- Takes the heat of a motor controller, up to 20 A at 44.4 V, from the board's flat underside to a metal cover.
- The gap between them is 2.4 mm once the cover is screwed on.
- Datum: the motor's axis, x outward. The cavity is a circle of 29 mm radius, joined by straight sides to two corners of 4.5 mm radius centred at (-38, ±10.3) mm.
- Solder pins stand 1.2 mm out of the board: three at x = 12, y = -3.5, 0 and 3.5; a row at y = -22 from x = -4 to 6, with two of them 1 mm off the line.
- Four M3 screws cross the gap at radius 24 mm, at 45° to x.
- Vibration, and up to 40 °C outside.
- Six to an aircraft, 360 a year.

Heat has to cross a gap whose height varies with solder and tolerances, and the live pins must not touch the cover. A soft, insulating sheet does both: filled silicone, 3 mm thick, squeezed by a fifth to 2.4 mm.

The pad follows the cavity's outline, 0.5 mm inside it all round.

Silicone yields sideways but keeps its volume. Without room to spread, the pad would have 8.9 cm³, and the cavity under the board holds only 7.6 cm³ at 2.4 mm: the cover would stand about 0.4 mm off its seat, or bend the board. So twenty holes of 7 mm, spread between the slots and the screws, bring the pad down to 6.6 cm³. Its 22 cm² spread to 27 cm² under the cover, and with a filler of 3 W/(m K) each watt costs roughly 0.3 K.

Two slots, 4.4 mm wide, surround the pin rows. Without them the pins would dig into the pad and hold the board up. They leave 1.2 mm of air between the pin tips and the cover. Four 3.4 mm holes pass the cover's screws.

The pad is flat, so it is laser-cut from sheet with no tool to make.

CAD program (FreeCAD, mm):

```python
"""Thermal pad."""

import math
import FreeCAD as App
import Part
from FreeCAD import Vector

CLEAR = {3: 3.4, 4: 4.5, 5: 5.5}
POD_R = 31
POD_WALL = 2
POD_ROOM_TAIL = (-38, 10.3, 4.5)
POD_SCREW_R = 24
PAD_T = 3
PAD_WINDOW = 4.4
PAD_RELIEF_D = 7  # holes that the silicone spreads into when it is squeezed
ESC_PLAY = 0.5
MOTOR_SOCKET_AT = (12, 0)
MOTOR_POLE = 3.5
SUPPLY_SOCKET_AT = (1, -22)
SUPPLY_POLE = 5


def polar(radius, angle):
    return radius * math.cos(math.radians(angle)), radius * math.sin(math.radians(angle))


def straights(pulleys):
    """The straight runs of a band laid anticlockwise round pulleys (x, y, radius)."""
    runs = []
    for (x0, y0, r0), (x1, y1, r1) in zip(pulleys, pulleys[1:]):
        heading = math.atan2(y1 - y0, x1 - x0) - math.asin((r1 - r0) / math.hypot(x1 - x0, y1 - y0))
        out = Vector(math.sin(heading), -math.cos(heading), 0)
        runs.append((Vector(x0, y0, 0) + out * r0, Vector(x1, y1, 0) + out * r1))
    return runs


def outline(pulleys):
    """The face inside a closed band."""
    runs = straights(pulleys + pulleys[:1])
    edges = []
    for (x, y, radius), (_, arrival), (start, end) in zip(pulleys, runs[-1:] + runs[:-1], runs):
        circle = Part.Circle(Vector(x, y, 0), Vector(0, 0, 1), radius)
        a0 = math.atan2(arrival.y - y, arrival.x - x)
        a1 = math.atan2(start.y - y, start.x - x)
        edges.append(Part.ArcOfCircle(circle, a0, a1).toShape())
        edges.append(Part.LineSegment(start, end).toShape())
    return Part.Face(Part.Wire(edges))


POD_SCREWS = [polar(POD_SCREW_R, a) for a in range(45, 360, 90)]
PAD_RELIEFS = [(x, y) for x in (-26.5, -17, -7.5, 2) for y in (-9.5, 0, 9.5)]
PAD_RELIEFS += [(x, side * y) for x, y in ((-36, 5), (11.5, 12), (21.5, 5)) for side in (-1, 1)]
PAD_RELIEFS += [(-7.5, 19), (2, 19)]  # the supply socket's slot takes their place on the other side


def pod_room(inset=0.0):
    x, y, radius = POD_ROOM_TAIL
    return outline([(0, 0, POD_R - POD_WALL - inset), (x, y, radius - inset), (x, -y, radius - inset)])


def pod_sheet(face, thickness, hole):
    sheet = face.extrude(Vector(0, 0, thickness))
    return sheet.cut([Part.makeCylinder(hole / 2, thickness, Vector(x, y, 0)) for x, y in POD_SCREWS])


mx, my = MOTOR_SOCKET_AT
sx, sy = SUPPLY_SOCKET_AT
windows = [
    outline([(mx, my - MOTOR_POLE, PAD_WINDOW / 2), (mx, my + MOTOR_POLE, PAD_WINDOW / 2)]),
    outline([(sx - SUPPLY_POLE, sy, PAD_WINDOW / 2), (sx + SUPPLY_POLE, sy, PAD_WINDOW / 2)]),
]
openings = [window.extrude(Vector(0, 0, PAD_T)) for window in windows]
openings += [Part.makeCylinder(PAD_RELIEF_D / 2, PAD_T, Vector(x, y, 0)) for x, y in PAD_RELIEFS]

result = pod_sheet(pod_room(ESC_PLAY), PAD_T, CLEAR[3]).cut(openings)
Part.show(result)
```
